A toy's LED ring turns at 600 rpm about a shaft along its diameter. This part fixes one shaft end to the ring and closes the ring's light channel on either side of it.

Origin at the ring's centre, y along the shaft, z square to the ring. The shaft is a 3.5 mm tube, ending at y 55.5, with a 1.5 mm hole in its lower wall at y 53.7. The ring holds its upper half. The ring's underside is at z -0.8, with 1.1 mm screw pilots at (±4.6, 53.7). The screws are 1.4 x 5 mm, with pan heads 2.7 mm wide and 1.15 mm high. Its channel is open below between radii 60.9 and 64.3, and needs closing for 36 degrees each way from the shaft. Two 1.2 mm pegs hang there at radius 62.5, 18 degrees each side, down to z -1.5.

Up to 20 N mm passes between shaft and ring, plus knocks along the shaft. Propeller tips reach y 45. Make it light. 200,000 a year.

Friction alone is a poor key for a thin tube, so a 1.4 mm peg enters the shaft's hole and fixes it both round and along. If the peg took all 20 N mm at the tube's wall, it would carry 12 N, or 8 MPa in shear. ABS bears that, and it moulds the block, seat and channel floor in one shot.

The block is 23 x 11.8 mm and starts at y 51, 6 mm beyond the propeller tips. Its top stays 0.3 mm below the ring, so the two screws squeeze the shaft before the faces can meet. The block is hollowed from below for lightness, to a 1.2 mm roof and side walls that thin from 1.2 mm to 1.0 mm at the lower rim, and the screw heads lie in that pocket.

A curved strip of 72 degrees closes the channel with 0.1 mm of play at each edge. Two nubs, 3.7 mm across, take the ring's pegs, which locate the clamp while the screws hold it.

The model, in CadQuery:

```python
"""Ring clamp. The block stays 0.3 off the ring, so that its two screws squeeze the shaft; its peg keys the shaft, round and along."""

import math
import cadquery as cq

WALL = 1
DRAFT = 1
SLIP = 0.1
CLEAR_D = 1.6
RING_R = 65
RING_IN_R = 60.1
RING_LOW = -0.8
RING_WALL = 0.8
CHANNEL_IN_R = RING_IN_R + RING_WALL
CHANNEL_OUT_R = RING_R - 0.7
NUBS, NUB_R, NUB_D, NUB_H, RING_PEG_D = 10, 62.5, 3.7, 1.1, 1.2
PEG_PLAY = 0.2
CLAMP_ARC, CLAMP_PROUD, BLOCK_L, BLOCK_Y, BLOCK_LOW = 72, 0.6, 23, (51, 62.8), -4.3
CLAMP_Z = -1.1
CLAMP_T = 1.2
CLAMP_SCREW_X = 4.6
CLAMP_Y = 53.7
SHAFT_D = 3.5
SHAFT_L = 111
SHAFT_HOLE_D = 1.5


def polar(r, angle, origin=(0, 0)):
    return (origin[0] + r * math.cos(math.radians(angle)), origin[1] + r * math.sin(math.radians(angle)))


NUB_ANGLES = [360 / NUBS * k for k in range(NUBS)]
CLAMP_SCREWS = [(a * CLAMP_SCREW_X, CLAMP_Y) for a in (-1, 1)]


def liner_arc(middle, arc, proud, nub_h):
    """A piece of the channel's floor, with a nub round each peg."""
    nubs = [polar(NUB_R, a) for a in NUB_ANGLES if abs((a - middle + 180) % 360 - 180) < arc / 2]
    nub = cq.Workplane("XY").circle(NUB_D / 2).extrude(nub_h).faces("<Z").edges().fillet(min(0.7, nub_h - 0.1))
    r0, r1 = CHANNEL_IN_R + 0.1, CHANNEL_OUT_R - 0.1
    liner = (
        cq.Workplane("XZ")
        .polyline([(r0, RING_LOW - proud), (r1, RING_LOW - proud), (r1, RING_LOW), (r1 - 0.4, 0), (r0 + 0.05, 0)])
        .close()
        .revolve(arc - 0.2, (0, 0, 0), (0, 1, 0))
        .rotate((0, 0, 0), (0, 0, 1), middle - arc / 2 + 0.1)
    )
    for x, y in nubs:
        liner = liner.union(nub.translate((x, y, RING_LOW - nub_h)))
    holes = (
        cq.Workplane("XY", origin=(0, 0, RING_LOW - nub_h))
        .pushPoints(nubs)
        .circle((RING_PEG_D + PEG_PLAY) / 2)
        .extrude(nub_h - RING_LOW)
    )
    return liner.cut(holes)


middle, depth = (BLOCK_Y[0] + BLOCK_Y[1]) / 2, BLOCK_Y[1] - BLOCK_Y[0]
block = (
    cq.Workplane(cq.Plane(origin=(0, middle, CLAMP_Z), xDir=(1, 0, 0), normal=(0, 0, -1)))
    .placeSketch(cq.Sketch().rect(BLOCK_L, depth).vertices().fillet(0.8))
    .extrude(CLAMP_Z - BLOCK_LOW, taper=3 * DRAFT)
)
# cored from below, where the screws' heads lie
core = (
    cq.Workplane("XY", origin=(0, middle, BLOCK_LOW))
    .placeSketch(cq.Sketch().rect(BLOCK_L - 2 * CLAMP_T, depth - 2 * CLAMP_T).vertices().fillet(0.6))
    .extrude(CLAMP_Z - BLOCK_LOW - CLAMP_T, taper=DRAFT)
)
# the shaft's seat and its back
seat_r, seat_z = SHAFT_D / 2 + CLAMP_T, CLAMP_Z - CLAMP_T / 2
seat_x = math.sqrt(seat_r**2 - seat_z**2)
seat = (
    cq.Workplane("XZ", origin=(0, BLOCK_Y[0] + 0.5, 0))
    .moveTo(-seat_x, seat_z)
    .threePointArc((0, -seat_r), (seat_x, seat_z))
    .close()
    .extrude(1 - depth)
)
shaft = cq.Workplane("XZ").circle(SHAFT_D / 2).extrude((SHAFT_L + 0.4) / 2, both=True)
peg = (
    cq.Workplane("XY", origin=(0, CLAMP_Y, CLAMP_Z - CLAMP_T / 2 - 0.2))
    .circle((SHAFT_HOLE_D - SLIP) / 2)
    .extrude(CLAMP_T / 2 + 0.4)
    .faces(">Z")
    .edges()
    .chamfer(0.2)
)
block = block.cut(core).union(seat).cut(shaft).union(peg)

screws = (
    cq.Workplane("XY", origin=(0, 0, CLAMP_Z))
    .pushPoints(CLAMP_SCREWS)
    .circle(CLEAR_D / 2)
    .extrude(3 * WALL / 2, both=True)
)
clamp = block.union(liner_arc(90, CLAMP_ARC, CLAMP_PROUD, NUB_H)).cut(screws)  # the pegs locate it, the screws hold it

result = clamp
```
